This part holds the optics of a small spectrometer resolving 2 nm, or 0.08 mm on its sensor. 3,000 a year.

- Datum: centre of the underside. Light travels 14 mm up; optics stand at 4 mm.
- Front faces (x, y) and directions:
  - slit, 10 x 20 mm flange, M2 screws 14 apart upright, 8 mm spigot: (-23.7, 53), +y
  - collimating mirror, 14 wide, 4.5 thick: (-23.7, -18), +y turned 8.8° to +x
  - grating, 12.7 wide, 6 thick: (-11, 22), -y turned 12.9° to +x
  - focusing mirror on its adjustable mount, 20 x 16, M3 screws 12 apart, 10.5 behind: (12, -29), +y turned 13° to -x
  - sensor, 42 wide, 5 thick, pins behind: (10, 37.6), -y turned 4.9° to +x
- M3 screws at (±36.5, ±47.5), from below and for a lid at 26 mm.
- No outside light, and none straight from slit to sensor.
- Rooms of 15 to 35 °C.

Five optics must keep their places to well under 0.1 mm, so they share one stiff box, 82 x 104 x 26 mm. At 3,000 a year it is die-cast in A380 with 3 mm walls and floor; cut from solid, most of the block would become chips.

Casting alone isn't true enough. Posts need 2.5° of draft to leave the die, and a mirror leaning on one would throw its beam 5° off: 42 × tan 5° = 3.7 mm by the time it reached the grating. So the seats, the post faces and the slit's face are milled in one set-up.

The seats end 1 mm above the floor, which lets the cutter run clear. Collimating mirror, grating and sensor are pushed back against their posts, so the metal sets the angle and glue only holds. The sensor has two narrow posts, with room for its pins between them. The sensor stands at a slant, which brings the post at +x nearer the wall. That post is 8 mm deep and its foot ends 0.9 mm short of the wall's outer face; at 9 mm, the depth that the other needs to reach the wall, it would come 0.14 mm out and catch in the die.

A rib from floor to lid blocks the straight way from slit to sensor. Matt black paint soaks up stray light, with the milled faces masked.

CAD program (CadQuery, mm):

```python
"""Bench."""

from math import atan2, degrees, radians, tan
import cadquery as cq

BENCH_W = 82
BENCH_L = 104
BENCH_H = 26
BENCH_WALL = 3
AXIS_H = 14
BENCH_TAP = 8
BENCH_SCREWS = [(x, y) for x in (-36.5, 36.5) for y in (-47.5, 47.5)]
SLIT, COLLIMATOR, GRATING, FOCUSER, SENSOR = (-23.7, 51.2), (-23.7, -18), (-11, 22), (12, -29), (10, 37.6)  # slit and sensor at the slanted mirrors' tangential foci
GRATING_TURN, SENSOR_TURN = 9.6, 3.2  # 520 nm falls on the sensor's middle, and the sensor lies in the focal plane: 1.5 nm or better
MIRROR_T = 4.5
GRATING_T = 6
SENSOR_T = 5
SEAT_H, POST_H, SEAT_STOCK = 4, 18, 0.5
BAFFLES = [(3.4, 21, (-16.5, 40)), (9, 3.4, (35, -13))]  # between slit and sensor; the trap for the zero order
SLIT_D = 8
SLIT_FACE = 53
SLIT_PAD = 12
SLIT_SCREWS = [(0, -7), (0, 7)]
ROCK_W = 20
ROCK_L = 16
ROCK_SCREWS = [(-6, -10.5), (6, -10.5)]


def pad(w, h, z0, z1, at=(0, 0), r=0, draft=0, on=cq.Location()):
    """A rectangle with round corners, extruded from z0 to z1 and narrowing by the draft."""
    outlines = []
    for z, less in ((z0, 0), (z1, abs(z1 - z0) * tan(radians(draft)))):
        outline = cq.Sketch().rect(w - 2 * less, h - 2 * less)
        if r:
            outline = outline.vertices().fillet(r - less)
        outlines.append(outline.moved(cq.Location((at[0], at[1], z))))
    if draft:
        body = cq.Workplane("XY").placeSketch(*outlines).loft(ruled=True)
    else:
        body = cq.Workplane("XY").placeSketch(outlines[0]).extrude(z1 - z0)
    return cq.Workplane(obj=body.val().moved(on))


def holes(spots, d, z0, z1, on=cq.Location()):
    """A round hole at each spot, d across, from z0 to z1."""
    return cq.Workplane(cq.Plane(on)).workplane(offset=z0).pushPoints(spots).circle(d / 2).extrude(z1 - z0)


O = [(0, 0)]


def facing(at, a, b, turn=0):
    """The place on its seat of a mirror that throws light from a to b."""
    way = (cq.Vector(a) - cq.Vector(at)).normalized() + (cq.Vector(b) - cq.Vector(at)).normalized()
    return cq.Location((at[0], at[1], SEAT_H), (0, 0, 1), degrees(atan2(way.y, way.x)) - 90 + turn)


AT_COLLIMATOR, AT_GRATING = facing(COLLIMATOR, SLIT, GRATING), facing(GRATING, COLLIMATOR, FOCUSER, GRATING_TURN)
AT_FOCUSER, AT_SENSOR = facing(FOCUSER, GRATING, SENSOR), facing(SENSOR, FOCUSER, FOCUSER, SENSOR_TURN)
AT_SLIT = cq.Location((SLIT[0], SLIT_FACE, AXIS_H), (1, 0, 0), -90)
SEATS = [(AT_COLLIMATOR, 14, MIRROR_T, [(0, 14, 4.5)]), (AT_GRATING, 13, GRATING_T, [(0, 13, 4.5)]), (AT_SENSOR, 28, SENSOR_T, [(-12, 4, 8), (12, 4, 9)]), (AT_FOCUSER, ROCK_W, ROCK_L - 0.5, [])]  # the sensor's first post, at the bench's +x, is nearer the wall


def room_outline(z, less):
    """The outline of the room at z, drawn in by less all round."""
    return (
        cq.Sketch()
        .rect(BENCH_W - 2 * BENCH_WALL - 2 * less, BENCH_L - 2 * BENCH_WALL - 2 * less)
        .push(BENCH_SCREWS)
        .circle(3.4 + less, mode="s")
        .reset()
        .clean()
        .vertices(">X or <X or >Y or <Y")
        .fillet(2.5 - less)
        .moved(cq.Location((0, 0, z)))
    )


def bench_casting():
    floor = BENCH_WALL - SEAT_H
    room = (
        cq.Workplane("XY")
        .placeSketch(
            room_outline(BENCH_H, 0),
            room_outline(BENCH_WALL, (BENCH_H - BENCH_WALL) * tan(radians(2))),
        )
        .loft(ruled=True)
    )
    piece = (
        pad(BENCH_W, BENCH_L, BENCH_H, 0, r=5, draft=1.2)
        .union(pad(SLIT_PAD, 6, BENCH_H, BENCH_WALL, (SLIT[0], SLIT_FACE - 2.2), draft=1.2))
        .cut(room)
        .faces(cq.selectors.NearestToPointSelector((0, 0, BENCH_WALL)))
        .edges()
        .fillet(1)
    )
    for w, length, at in BAFFLES:
        piece = piece.union(pad(w, length, BENCH_WALL, BENCH_H, at, 1.2, 2))
    for place, w, depth, posts in SEATS:
        piece = piece.union(pad(w, depth, floor, SEAT_STOCK, (0, -depth / 2), 1, 5, place))
        for x, across, along in posts:
            piece = piece.union(pad(across, along, floor, POST_H - SEAT_H, (x, 2 * SEAT_STOCK - depth - along / 2), 1.2, 2.5, place))
    return piece


def make_bench():
    piece = bench_casting()
    for place, w, depth, _ in SEATS:  # milled: the seat, and the face of its posts
        piece = piece.cut(pad(w, depth, 0, POST_H - SEAT_H, (0, -depth / 2), on=place))
    return (
        piece.cut(holes(ROCK_SCREWS, 3, 0, -SEAT_H, on=AT_FOCUSER))
        .cut(pad(SLIT_PAD, 2 * BENCH_H, 0, 2, on=AT_SLIT))
        .cut(holes(O, SLIT_D, 0, -6, on=AT_SLIT))
        .cut(holes(SLIT_SCREWS, 2, 0, -6, on=AT_SLIT))
        .cut(holes(BENCH_SCREWS, 3, 0, BENCH_TAP))
        .cut(holes(BENCH_SCREWS, 3, BENCH_H, BENCH_H - BENCH_TAP))
    )


result = make_bench()
```
